A cart steers itself round a pallet load by a feeler wheel, and this arm joins that wheel's clamp to the steered fork, 300 times a year. Taken from the fork's upright axis and the floor, with the fork straight ahead, the arm fixes under a plate whose underside is 188 mm up and reaches 172 mm out, and the clamp's face is 25 mm short of an upright spindle that stands 404 mm ahead and 820 mm to the right, with its middle 315 mm up; the 320 mm wheel below can be set so high that its tyre reaches 286 mm. At full lock a rubber buffer stops the arm from behind, 330 mm out on a line 77 degrees to the right of straight ahead, with up to about 8 kN.

The blow on the buffer settles the section. The fork turns freely and cannot clamp the arm, so the arm bends most at the buffer, where the mass beyond it swings on. Wheel, spindle and clamp weigh about 4.8 kg and the tube beyond the buffer 1.9 kg; all that turns has about 5 kg m² about the fork's axis. Of the 8 kN, some 2.85 kN goes to stop that outer mass, at a lever of about 550 mm from the buffer, which makes 1,570 N m. A 50 x 25 x 3 mm box tube lying flat has about 4,470 mm³ against that, which gives 351 MPa. S235 would yield, so the tube is S355, but its 355 MPa leave only 1%, too little for a blow that is known only roughly. Before the arm is made, the wall must grow to 4 mm with the same outside, which gives about 5,260 mm³ and 300 MPa.

The first leg runs straight along the 77 degree line, so the buffer meets a flat side. It starts 95 mm out, which leaves 77 mm under the plate for welding. At 480 mm the tube bends 27 degrees forward, toward the spindle.

Then it climbs 140 mm at 35 degrees to pass over the wheel. Its level end has its underside at 303 mm, 17 mm above the tyre at the highest setting. The bend radii are 125 mm in plan and 75 mm in the crank, 2.5 and 3 times the tube's size in each plane. One bent tube needs no joint between fork and clamp.

CAD program (CadQuery, mm):

```python
"""Feeler arm."""

import math
import cadquery as cq

ARM = (25, 50, 3)
ARM_START = 95
ARM_ELBOW = 480
ARM_KINK = 27
KINK_R = 125
FOREARM_L, ARM_KNEE, ARM_RISE, ARM_SLOPE, ARM_R = 460, 110, 140, 35, 75
CLAMP = 50

ARM_RUN = ARM_RISE / math.tan(math.radians(ARM_SLOPE))
ARM_END = FOREARM_L - CLAMP / 2


def box_section(plane, w, h, wall):
    core = cq.Workplane(plane).rect(w - 4 * wall, h - 4 * wall).val()
    wires = core.offset2D(2 * wall) + core.offset2D(wall)
    return cq.Workplane(plane).newObject(wires).toPending()


def make_feeler_arm():
    """Bent forward in plan beyond the steering buffer, then cranked up over the feeler.

    x runs out from the fork's axis along the 77 degree line, y points forward, and z = 0 is the middle of the first leg, 175.5 above the floor.
    """
    middle = ARM_KNEE / 2 + 10
    c, s = math.cos(math.radians(ARM_KINK)), math.sin(math.radians(ARM_KINK))
    joint = (ARM_ELBOW + middle * c, middle * s)

    # tangent length of the bend in plan
    t = KINK_R * math.tan(math.radians(ARM_KINK / 2))
    elbow = (
        cq.Workplane("XY")
        .moveTo(ARM_START, 0)
        .lineTo(ARM_ELBOW - t, 0)
        .tangentArcPoint((ARM_ELBOW + t * c, t * s), relative=False)
        .lineTo(*joint)
        .wire()
    )

    # tangent length of the two bends of the crank, and its parts along and up
    t = ARM_R * math.tan(math.radians(ARM_SLOPE / 2))
    dx, dz = t * math.cos(math.radians(ARM_SLOPE)), t * math.sin(math.radians(ARM_SLOPE))
    top = ARM_KNEE + ARM_RUN
    crank = (
        cq.Workplane(cq.Plane(origin=(ARM_ELBOW, 0, 0), xDir=(c, s, 0), normal=(s, -c, 0)))
        .moveTo(middle, 0)
        .lineTo(ARM_KNEE - t, 0)
        .tangentArcPoint((ARM_KNEE + dx, dz), relative=False)
        .lineTo(top - dx, ARM_RISE - dz)
        .tangentArcPoint((top + t, ARM_RISE), relative=False)
        .lineTo(ARM_END, ARM_RISE)
        .wire()
    )

    start = cq.Plane(origin=(ARM_START, 0, 0), xDir=(0, 1, 0), normal=(1, 0, 0))
    forearm = cq.Plane(origin=(*joint, 0), xDir=(-s, c, 0), normal=(c, s, 0))
    arm = box_section(start, ARM[1], ARM[0], ARM[2]).sweep(elbow)
    return arm.union(box_section(forearm, ARM[1], ARM[0], ARM[2]).sweep(crank))


result = make_feeler_arm()
```
